Inside a robot's wheel motor, the wound stator stands still while the wheel turns round it. Design the piece that carries the stator on the shaft. Positions are along the axis from the stator's middle.

- Stator: bore 60 mm, 44 mm long, bonded on. Its coil ends begin 35 mm from the axis. Its heat should flow to the shaft.
- Shaft: seat 22.04 mm in diameter, from a collar 4 mm inboard to nearly 20 mm outboard, with a 6 mm key standing 2.5 mm proud over a straight length of 10 mm.
- A turning bearing boss, 46 mm in diameter, begins 21 mm outboard.
- An encoder head, 16 × 8 mm, is bonded to the inboard face 24 mm from the axis, opposite the key.
- Three 2.8 mm cores side by side and a 2 mm lead beside them must pass from the outboard coil ends to the inboard side, under the stator.
- Peak torque: 30 N m.
- Two per robot, 1,000 a year.

Heat and torque both pass from stator to shaft, so the hub is a solid disc of 6061-T6. Bore and outer seat are turned in one chucking, which keeps the stator concentric.

The outside is 59.95 mm, leaving a thin film for the adhesive. A rim of 66 mm stops the stator endwise. The 22 mm bore is a press fit on the shaft. At 30 N m the key bears on its broached keyway with 2,730 N over 2.5 × 10 mm, or 109 MPa, well under the alloy's yield even without the press fit.

The outboard face is recessed to 47 mm in diameter, back to 18 mm. That clears the turning boss by 0.5 mm round it, enough for a boss that runs on a bearing on the same shaft, and by 3 mm endwise.

A slot 16 mm wide and 5.5 mm deep, milled along the outside, takes the leads under the stator. It lies over the keyway, with nearly 11 mm of metal between them.

The slot's floor also keeps the leads off the turning boss, which reaches 23 mm from the axis. On a floor at 21 mm, a loose core could chafe on the boss's end. The floor therefore lies at 24.5 mm, 1.5 mm further out than the boss, and the 1 mm of metal left between slot and recess walls the leads off until they turn outward to the coil ends. Before the motor is closed, the slot is filled with silicone round the leads, so that they stay in place.

CAD program (CadQuery, mm):

```python
"""Stator hub."""

import cadquery as cq

STACK = 44
STATOR_BORE = 60
HUB_BORE, HUB_FROM, HUB_TO, HUB_RIM, HUB_RECESS = 22, -4, 18, (66, 2), 47
HUB_SLOT, HUB_SLOT_FLOOR, HUB_SLOT_R = 16, 24.5, 1.5  # the leads' way under the stator, from the outboard coil ends to the shaft; a wall 1 thick parts it from the recess, where the boss turns
KEY = 6
KEY_DEPTH = 3.5


def half_section(points):
    """The half section of a round piece through these (diameter, z) points."""
    return cq.Workplane("XZ").polyline([(d / 2, z) for d, z in points]).close()


HUB_END = STACK / 2 + HUB_RIM[1]
HUB_OUTSIDE = [(STATOR_BORE - 1, HUB_FROM), (STATOR_BORE - 0.05, HUB_FROM + 0.5), (STATOR_BORE - 0.05, STACK / 2), (HUB_RIM[0], STACK / 2), (HUB_RIM[0], HUB_END)]
KEYWAY_TOP = HUB_BORE / 2 - KEY_DEPTH + KEY + 0.3

hub = half_section([*HUB_OUTSIDE, (HUB_RECESS, HUB_END), (HUB_RECESS, HUB_TO), (HUB_BORE, HUB_TO), (HUB_BORE, HUB_FROM + 0.5), (HUB_BORE + 1, HUB_FROM)]).revolve(360, (0, 0), (0, 1))
keyway = cq.Workplane("XY").box(KEYWAY_TOP, KEY, 2 * STACK, centered=(False, True, True))
slot = (
    cq.Workplane("XY", origin=(HUB_SLOT_FLOOR, 0, 0))
    .box(HUB_RIM[0], HUB_SLOT, 2 * STACK, centered=(False, True, True))
    .edges("|Z")
    .fillet(HUB_SLOT_R)
)

result = hub.cut(keyway).cut(slot)
```
